Design the shaft that carries one rotor of a toy quadcopter. We use 400,000 a year.

It stands upright in two oiled bronze bushes, bore 2.0 mm, each 2 mm long. Measure from the lower bush's bottom face; the upper bush's top face is then at 7.8 mm. Above it comes a plastic gear that also carries the propeller. The gear's blind bore is 1.76 mm across and 6.6 mm deep, and it must grip the shaft for good. At rest the gear sits on the upper bush. In flight the rotor pulls upward with up to 0.42 N, and the shaft has to hold it down. End float should be 0.4 mm.

Speed is up to 12,750 rpm. The gear's teeth push sideways with 2 N when the motor stalls, 2.3 mm above the upper bush. Drive torque passes straight from gear to propeller.

Lift tries to draw the shaft out upward, so it needs a stop below the lower bush. A head, 3.2 mm across and 0.6 mm thick, does that in one piece with the shaft. At this volume I head it from stainless wire in two blows, which wastes almost nothing; turning would cut the whole head's diameter away.

The journal is ground to 1.96 mm and leaves 0.04 mm of running room in the bushes. Above it the shaft steps down to 1.8 mm and is knurled to grip the gear's 1.76 mm bore.

Length sets the float. From under the head to the tip it measures 14.8 mm: 7.8 mm across the bushes, 6.6 mm in the gear and 0.4 mm of play. The gear is simply pressed until its bore's floor meets the tip, with no gauge. The 2 N side push gives 2 x 2.3 = 4.6 N mm, or 8 MPa in the 1.8 mm section, which is very little for steel.

The model, in CadQuery:

```python
"""Rotor shaft, upright. The lower bush's bottom face is at z = 16.8.
The shaft is drawn in the middle of its end float, with FLOAT free at each end."""

import cadquery as cq

LEAD_IN = 0.3
DECK = 23.6  # the motor's front face
DECK_TOP = DECK + 0.8
BUSH_PROUD = 0.2
TUBE_LOW = 17
SHAFT_D, KNURL_D, SHAFT_HEAD, SHAFT_HEAD_H, SHAFT_TOP, FLOAT = 1.96, 1.8, 3.2, 0.6, 31.4, 0.2
GEAR_SEAT = DECK_TOP + BUSH_PROUD + FLOAT
SHAFT_LOW = TUBE_LOW - BUSH_PROUD - FLOAT


def shaft_profile(journal=SHAFT_D):
    """Radius and height, from the head to the knurled tip."""
    under = SHAFT_LOW - SHAFT_HEAD_H
    return [
        (0, under),
        (SHAFT_HEAD / 2 - 0.2, under),
        (SHAFT_HEAD / 2, under + 0.2),
        (SHAFT_HEAD / 2, SHAFT_LOW),
        (journal / 2, SHAFT_LOW),
        (journal / 2, GEAR_SEAT - 0.1),
        (KNURL_D / 2, GEAR_SEAT + 0.1),
        (KNURL_D / 2, SHAFT_TOP - LEAD_IN),
        (KNURL_D / 2 - 0.15, SHAFT_TOP),
        (0, SHAFT_TOP),
    ]


def make_rotor_shaft():
    return (
        cq.Workplane("XZ")
        .polyline(shaft_profile())
        .close()
        .revolve(360, (0, 0, 0), (0, 1, 0))
    )


result = make_rotor_shaft()
```
